This block holds the inner end of a drone's wing tube and limits how far the wing can turn. Positions are from the point where the tube's axis (X, outward) crosses the craft's spin axis (Z, up).

- Thrust bearing, 12 mm across, from X = 6.5 to 11: it pushes outward with 150 N.
- Radial bearing 6 × 10 × 3 mm, flange 11.2 × 0.6 mm, outboard face at X = 15.1.
- Two hexagon pillars, 5 mm across flats, run along Y between plates at Y = ±10. They stand at (X, Z) = (6, 17.5) and (20, −16) and take the load.
- The plates are 1.5 mm thick, with 2.8 mm holes at (10, 9) and (11.5, −14).
- A crank sits on the tube from X = 22 to 28: hub radius 7.2 mm, arm 14 mm long and 9 mm wide. Stop it at 24 and 160 degrees from +Y towards +Z, against 1.5 N m.
- A rod is ball-jointed to the inboard face of the crank's arm, 14 mm from the tube's axis, and runs towards +Y. With the joint's screw it sweeps the space from X = 15.1 to 22 above Z = 0, which must stay free.
- A knock on the wing tip may drive the crank inward.
- Yearly need: 10.

One piece of printed PA12 can carry two bearings, two pillars and both stops, so their positions don't depend on assembly.

The thrust bearing sits in a recess 12.2 mm across and 2.5 mm deep. It bears on a ring between 12 and 9.9 mm in diameter: 150 N / 36 mm² = 4.2 MPa, low for nylon. The 9.9 mm bore beyond is reamed for the radial bearing's press fit. It is printed at 9.5 mm, since a bore printed at its finished size would leave the reamer nothing to cut. The chamfer at its outboard mouth is drawn 0.5 mm wide, of which reaming leaves 0.3 mm to lead the bearing in. The pillars lie in hexagon pockets 5.2 mm across flats, inside bosses of 4.5 mm radius. The sleeves end 0.2 mm short of each plate, so the screws clamp the metal pillars and not the plastic. Pegs of 2.5 mm place the block on the plates, and glue in the pockets keeps it from sliding along the pillars.

Below the crank the block extends as a saddle of 7.8 mm radius. Its two upper edges are cut to the arm's flanks at the end angles, so the contact is a strip and not a corner. At 1.5 N m that is about 200 N on 14 mm², or 14 MPa. A step 0.3 mm inboard of the crank takes a knock on the wing tip.

The model, in FreeCAD:

```python
"""Inner block. Holds the thrust bearing and the inner radial bearing, and passes the wing's pull to two standoffs.

Its saddle lies under the crank: the two edges are the pitch stops, and the step takes a knock on the wing tip"""

import math

import FreeCAD as App
import Part
from FreeCAD import Vector

PITCH_MIN, PITCH_MAX, OVERTRAVEL = -100, 30, 3  # the controller's limits, and the way on to each hard stop
PLATE_T = 1.5
GAP = 20  # between the spine plates
INNER_Y = GAP / 2
SPINE_Y = GAP / 2 + PLATE_T
POST_UPPER = (6, 17.5)
POST_MIDDLE = (20, -16)
STANDOFF_SEAT = 5.2
BOSS_R = 4.5
SLEEVE_Y = INNER_Y - 0.2  # the sleeves end short, so that the screws clamp metal on metal
PEG_D = 2.5
PEG_SINK = 0.2
INNER_PEGS = ((10, 9), (11.5, -14))
LEAD_IN, EDGE = 0.4, 0.3
SPAR_FROM = 0.5
SMALL_D = 10
SMALL_FLANGE_D = 11.2
THRUST_D = 12
THRUST_W = 4.5
THRUST_SINK = 2.5
BEARING_PRESS = 0.1
REAM_STOCK = 0.4  # left on the printed bore's diameter, for the reamer to cut
COLLAR_L = 6
THRUST_X = SPAR_FROM + COLLAR_L
INNER_X, INNER_W = THRUST_X + THRUST_W - THRUST_SINK, 6  # inboard face and width of the inner bearing block
RIB_X, RIB_Z, RIB_T = 6, 9, 2  # its two ribs, which flank the thrust bearing
ARM_R, ARM_LEAD, ARM_W = 14, 127, 6  # the crank's arm: its length, its angle ahead of the wing's pitch, and its width along X
ARM_TIP = 4.5
CRANK_GAP = 0.3
SADDLE_R = 7.8
BALL_STAND = 3.5
SERVO_X = 6
HORN_X = SERVO_X + 3
LINK_X = HORN_X + ARM_W + BALL_STAND
CRANK_X = LINK_X + BALL_STAND
X_AXIS, Y_AXIS = Vector(1, 0, 0), Vector(0, 1, 0)


def outline(corners):
    """A flat face in the XZ plane through corners (x, z, radius)."""
    points = [Vector(x, 0, z) for x, z, radius in corners]
    spans = []
    for i, corner in enumerate(points):
        radius = corners[i][2]
        if radius:
            before = (points[i - 1] - corner).normalize()
            after = (points[(i + 1) % len(points)] - corner).normalize()
            half = before.getAngle(after) / 2
            setback = radius / math.tan(half)
            middle = corner + (before + after).normalize() * (radius / math.sin(half) - radius)
            spans.append((corner + before * setback, middle, corner + after * setback))
        else:
            spans.append((corner, corner, corner))
    edges = []
    for i, (start, middle, end) in enumerate(spans):
        edges.append(Part.LineSegment(spans[i - 1][2], start).toShape())
        if corners[i][2]:
            edges.append(Part.Arc(start, middle, end).toShape())
    return Part.Face(Part.Wire(edges))


def lever(length, hub, tip):
    """Two circles on the Y axis, joined by their tangents, in the YZ plane."""
    s = (hub - tip) / length
    c = (1 - s * s) ** 0.5
    hub_low, hub_high = Vector(0, hub * s, -hub * c), Vector(0, hub * s, hub * c)
    tip_low, tip_high = Vector(0, length + tip * s, -tip * c), Vector(0, length + tip * s, tip * c)
    edges = [
        Part.LineSegment(hub_low, tip_low).toShape(),
        Part.Arc(tip_low, Vector(0, length + tip, 0), tip_high).toShape(),
        Part.LineSegment(tip_high, hub_high).toShape(),
        Part.Arc(hub_high, Vector(0, -hub, 0), hub_low).toShape(),
    ]
    return Part.Face(Part.Wire(edges))


def peg(length, d=PEG_D):
    """A pilot peg about Y, with a lead-in at both ends."""
    pilot = Part.makeCylinder(d / 2, length, Vector(0, -length / 2, 0), Y_AXIS)
    return pilot.makeChamfer(EDGE, [e for e in pilot.Edges if isinstance(e.Curve, Part.Circle)])


def standoff_pocket():
    """The hexagon way through a sleeve, about Y, with a lead-in at both mouths."""
    sections = []
    for y, flare in ((-SLEEVE_Y, LEAD_IN), (LEAD_IN - SLEEVE_Y, 0), (SLEEVE_Y - LEAD_IN, 0), (SLEEVE_Y, LEAD_IN)):
        r = (STANDOFF_SEAT / 2 + flare) / math.cos(math.pi / 6)
        points = [Vector(r * math.cos(i * math.pi / 3), y, r * math.sin(i * math.pi / 3)) for i in range(6)]
        sections.append(Part.makePolygon(points + points[:1]))
    return Part.makeLoft(sections, True, True)


seat, outer, saddle = (SMALL_D - BEARING_PRESS - REAM_STOCK) / 2, INNER_X + INNER_W, CRANK_X + ARM_W
bottom = POST_MIDDLE[1] - BOSS_R + 1

body = outline([(RIB_X, POST_UPPER[1], 0), (RIB_X, RIB_Z + 3, 0), (INNER_X, RIB_Z, 0), (INNER_X, bottom, 5), (POST_MIDDLE[0], bottom, 0),
                (saddle, -SADDLE_R - 2, 0), (saddle, 0, 0), (outer, 0, 0), (outer, RIB_Z + 2, 4), (POST_UPPER[0] + 3, POST_UPPER[1] + 3, 0)])
block = body.translated(Vector(0, -SLEEVE_Y, 0)).extrude(Vector(0, 2 * SLEEVE_Y, 0))
added = [Part.makeCylinder(BOSS_R, 2 * SLEEVE_Y, Vector(x, -SLEEVE_Y, z), Y_AXIS) for x, z in (POST_UPPER, POST_MIDDLE)]
rib = outline([(RIB_X, RIB_Z + 3, 0), (RIB_X, -RIB_Z, 5), (INNER_X, POST_MIDDLE[1] + 2, 0), (INNER_X, RIB_Z + 3, 0)])
for y in (-SLEEVE_Y, SLEEVE_Y - RIB_T):
    added.append(rib.translated(Vector(0, y, 0)).extrude(Vector(0, RIB_T, 0)))
for x, z in INNER_PEGS:
    added.append(peg(2 * (SPINE_Y - PEG_SINK)).translated(Vector(x, 0, z)))
block = block.multiFuse(added).removeSplitter()

# the saddle, with a stop for the crank's arm at each end of its travel
step = Vector(CRANK_X - CRANK_GAP, 0, 0)
block = block.cut(Part.makeCylinder(SMALL_FLANGE_D / 2 + 0.4, saddle - outer, Vector(outer, 0, 0), X_AXIS))
block = block.cut(Part.makeCylinder(SADDLE_R, 2 * ARM_W, step, X_AXIS))
for pitch in (PITCH_MIN - OVERTRAVEL, PITCH_MAX + OVERTRAVEL):
    arm = lever(ARM_R, ARM_TIP, ARM_TIP).rotated(Vector(0, 0, 0), X_AXIS, pitch + ARM_LEAD)
    block = block.cut(arm.translated(step).extrude(Vector(2 * ARM_W, 0, 0)))

# the bearing seats
thrust_r = THRUST_D / 2 + 0.1
rim = EDGE + REAM_STOCK / 2  # reaming leaves EDGE of it
block = block.cut(Part.makeCylinder(seat, INNER_W, Vector(INNER_X, 0, 0), X_AXIS))
block = block.cut(Part.makeCylinder(thrust_r, THRUST_SINK, Vector(INNER_X, 0, 0), X_AXIS))
block = block.cut(Part.makeCone(seat, seat + rim, rim, Vector(outer - rim, 0, 0), X_AXIS))
block = block.cut(Part.makeCone(thrust_r + EDGE, thrust_r, EDGE, Vector(INNER_X, 0, 0), X_AXIS))
block = block.removeSplitter()

for x, z in (POST_UPPER, POST_MIDDLE):
    block = block.cut(standoff_pocket().translated(Vector(x, 0, z)))

result = block
Part.show(result)
```
